Between a robot's forearm and the reducer that rolls it we need a hub. Datum: the roll axis and the reducer's output face, forward positive.

The output is Ø85, with twelve M4 threads on Ø75 and a 4 mm dowel at 37.5 mm radius. The fixed elbow housing round it is Ø124, with a Ø110.5 bore, and ends 3 mm behind the datum. Its front edge has a notch 4 mm wide, in line with the dowel at zero.

The forearm's flange is Ø120 and starts 10 mm ahead. It has a Ø62 recess 4 mm deep and six holes for M6 on Ø102. Midway between two of these, in line with the reducer's dowel, a radial slot at 51 mm radius takes a 5 mm dowel. A Ø25 steel cable tube passes through the centre; its Ø48 flange, with three M3 screws on Ø40, is fixed to the hub's front.

The joint transmits 94 N·m of torque and 300 N·m of bending at the worst. Grease behind the hub must not reach the forearm. Zero position must be checkable from outside. 800 a year.

The forearm's screws, on Ø102, lie outside the Ø85 output and can't reach it, so the hub takes the two joints in turn. Twelve M4 screws go into the reducer first. Their heads lie 5 mm deep, and the forearm's flange then covers them.

At 300 N·m the most loaded M4 takes 4 × 300 / (12 × 0.075) = 1.3 kN, and the most loaded M6 takes 4 × 300 / (6 × 0.102) = 2.0 kN. I turn the hub from 7075-T6 and make the rim 12 mm thick, which gives the M6 threads two diameters.

A skirt with an 85 mm bore reaches 6 mm over the output and centres the hub. A 3 mm spigot centres the forearm. The rim's back stays 1 mm clear of the elbow housing.

The reducer's dowel stands in a radial slot; a second dowel, of 5 mm, clocks the forearm. O-ring grooves on both faces round the tube keep the grease in. A notch in the rim marks zero.

The model, in OpenSCAD:

```openscad
/* J4 hub. */

$fn = 96;
eps = 0.01;

PLAY = 0.04;
LEAD_IN = 0.5;
SW25_OUTPUT = 85;
DOWEL_FLOAT = 0.5;  // the reducer's dowel stands in a radial slot, with so much room toward the axis and away from it
J4_OUTPUT_X = 110;
J4_RING_D = 122;
FOREARM_START = 120;
FOREARM_PILOT = 62;
TUBE_BORE = 25.1;

// dowels: diameter, length, radius of their place
J4_DOWEL = [4, 16, 37.5];
FOREARM_DOWEL = [5, 12, 51];

// O-ring: bore, cord, groove width, groove depth
TUBE_RING = [30, 1.5, 2, 1.2];

// M4 output screws
J4_OUTPUT_CIRCLE = 75;
J4_OUTPUT_GRIP = 5;
J4_OUTPUT_CLEARANCE = 4.5;
J4_OUTPUT_HEAD = 7;  // ISO 4762

// M3 tube screws
J4_TUBE_CIRCLE = 40;
J4_TUBE_LENGTH = 10;
J4_TUBE_GRIP = 3;
J4_TUBE_PITCH = 0.5;

// M6 forearm screws
FOREARM_CIRCLE = 102;
FOREARM_PITCH = 1;

J4_HUB_THICK = FOREARM_START - J4_OUTPUT_X;
PILOT_TOP = J4_HUB_THICK + 3;

module circle_of(count, d, start = 0)
    for (k = [0 : count - 1])
        rotate([0, 0, start + 360 * k / count])
            translate([d / 2, 0, 0])
                children();

// The cutters below go down from z = 0.

module bore(d, depth)
    translate([0, 0, -depth])
        cylinder(d = d, h = depth + eps);

module tapped(d, pitch, depth) {
    bore(d, depth);
    bore(d - pitch, depth + 2 * pitch);
}

// Clearance hole under the head, counterbored where the head lies sunk.
module clear(d, head, sunk, grip) {
    bore(head + 1, sunk);
    bore(d, sunk + grip + eps);
}

// Its flanks clock the link, and the pilot alone centres it.
module dowel_slot(dowel, depth) {
    r = (dowel[0] + PLAY) / 2;
    hull()
        for (side = [-1, 1])
            translate([dowel[2] + side * DOWEL_FLOAT, 0, -depth])
                cylinder(r = r, h = depth + eps);
    hull()
        for (side = [-1, 1])
            translate([dowel[2] + side * DOWEL_FLOAT, 0, -2 * LEAD_IN])
                cylinder(r1 = r - LEAD_IN, r2 = r + LEAD_IN + eps, h = 2 * LEAD_IN + eps);
}

// The ring lies against the groove's outer wall.
module ring_groove(ring) {
    outer = ring[0] + 2 * ring[1];
    difference() {
        bore(outer, ring[3]);
        translate([0, 0, -ring[3] - 1])
            cylinder(d = outer - 2 * ring[2], h = ring[3] + 2);
    }
}

// A half-round notch in a rim. At its axis' zero a gauge drops into it and into its mate across the seam.
module zero_notch(radius, d, long)
    translate([radius, 0, -eps])
        linear_extrude(long + eps)
            hull() {
                circle(d = d);
                translate([d, 0]) circle(d = d);
            }

module hub_profile() {
    c = LEAD_IN;
    inner = SW25_OUTPUT / 2;
    collar = inner + 4;
    rim = J4_RING_D / 2;
    pilot = (FOREARM_PILOT - PLAY) / 2;
    tube = TUBE_BORE / 2;
    polygon([
        [inner, -6 + c], [inner + c, -6],
        [collar - c, -6], [collar, -6 + c],
        [collar, -2],
        [rim - c, -2], [rim, -2 + c],
        [rim, J4_HUB_THICK - c], [rim - c, J4_HUB_THICK],
        [pilot, J4_HUB_THICK],
        [pilot, PILOT_TOP - c], [pilot - c, PILOT_TOP],
        [tube + c, PILOT_TOP], [tube, PILOT_TOP - c],
        [tube, 0],
        [inner, 0]
    ]);
}

difference() {
    rotate_extrude($fn = 360) hub_profile();

    translate([0, 0, J4_HUB_THICK]) {
        // output screws
        circle_of(12, J4_OUTPUT_CIRCLE, 15)
            clear(J4_OUTPUT_CLEARANCE, J4_OUTPUT_HEAD, J4_HUB_THICK - J4_OUTPUT_GRIP, J4_OUTPUT_GRIP);

        // forearm screws
        circle_of(6, FOREARM_CIRCLE, 30)
            tapped(6, FOREARM_PITCH, J4_HUB_THICK + 2 + 2.5 * FOREARM_PITCH);

        // dowel
        translate([FOREARM_DOWEL[2], 0, 0])
            bore(FOREARM_DOWEL[0], FOREARM_DOWEL[1] / 2 + 0.5);

        // output dowel
        dowel_slot(J4_DOWEL, J4_HUB_THICK + 0.5);
    }

    translate([0, 0, PILOT_TOP]) {
        // tube screws
        circle_of(3, J4_TUBE_CIRCLE)
            tapped(3, J4_TUBE_PITCH, ceil(J4_TUBE_LENGTH - J4_TUBE_GRIP + 1.5 * J4_TUBE_PITCH));

        // tube O-ring
        ring_groove(TUBE_RING);
    }

    // output O-ring
    mirror([0, 0, 1]) ring_groove(TUBE_RING);

    // zero notch
    translate([0, 0, -2]) zero_notch(J4_RING_D / 2, 4, 6);
}
```
